Power leads enter the electronics bay of a spraying quadcopter through the front wall of its plastic cover. Two such entries per aircraft, 200 a year, need a seal that also grips the leads.

Datum: the deck's upper face and the middle of the entry. The cover comes down from above. Its wall is 3 thick and has an open-bottomed notch, 30.4 wide at the deck and 26.4 wide at the top, 35.2 up. On the deck lies a foam gasket, 2 thick when the cover is closed. Four leads of 6 mm diameter cross the wall squarely, 5 to each side of the middle, at heights of 14 and 24. Their ends carry lugs 10 wide, already crimped on.

Spray and detergent hit the wall from outside. The cover is opened for repairs and must seal again.

The cover closes downward, so a wedge-shaped block lets it do the squeezing. The gland is 32 wide at its foot and 28 at the top, about 0.9 larger than the notch on each side. It stands on the gasket at 2 and reaches 36, so it is pressed at the top as well.

EPDM stands water, detergent and weather, and recovers when the cover is opened. The shape is flat, so it is cut by laser from 5 mm sheet without a tool. That is thicker than the 3 mm wall, which leaves rubber on both faces of it.

The four holes are 6, the leads' own size, and the squeeze closes them tight. They lie 10 apart, with 4 mm of rubber between and 9 above and below. A lug of 10 will not pass a 6 mm hole, so each hole is slit to the nearest edge with a knife at fitting, and the lead is pressed in from the side.

CAD program (FreeCAD, mm):

```python
"""Pod gland, drawn lying flat: x runs across from the middle of the entry, y is the height above the deck's upper face, and z runs through the wall."""

import FreeCAD as App
import Part
from FreeCAD import Vector

GASKET_GAP = 2
GLAND_T = 5
GLAND_H = 36
GLAND_LEAN = 2
POD_GLAND_W = 32
POD_LANES_X = (-5, 5)
POD_LANES_Z = (24, 14)
POD_LEAD_D = 6


def prism(points, low, high):
    wire = Part.makePolygon([Vector(x, y, low) for x, y in [*points, points[0]]])
    return Part.Face(wire).extrude(Vector(0, 0, high - low))


def both_sides(points):
    """The +x half of an outline, closed by its mirror image."""
    return [*points, *((-x, y) for x, y in reversed(points))]


def gland_outline(width):
    return both_sides([(width / 2, GASKET_GAP), (width / 2 - GLAND_LEAN, GLAND_H)])


def gland(width, holes):
    # a knife slit from each hole to the nearest edge lets a lead be pressed in with its lug on; the slits are left off
    body = prism(gland_outline(width), 0, GLAND_T)
    return body.cut([Part.makeCylinder(d / 2, GLAND_T, Vector(x, y, 0)) for x, y, d in holes])


rubber = gland(POD_GLAND_W, [(x, z, POD_LEAD_D) for x in POD_LANES_X for z in POD_LANES_Z])

result = rubber
Part.show(result)
```
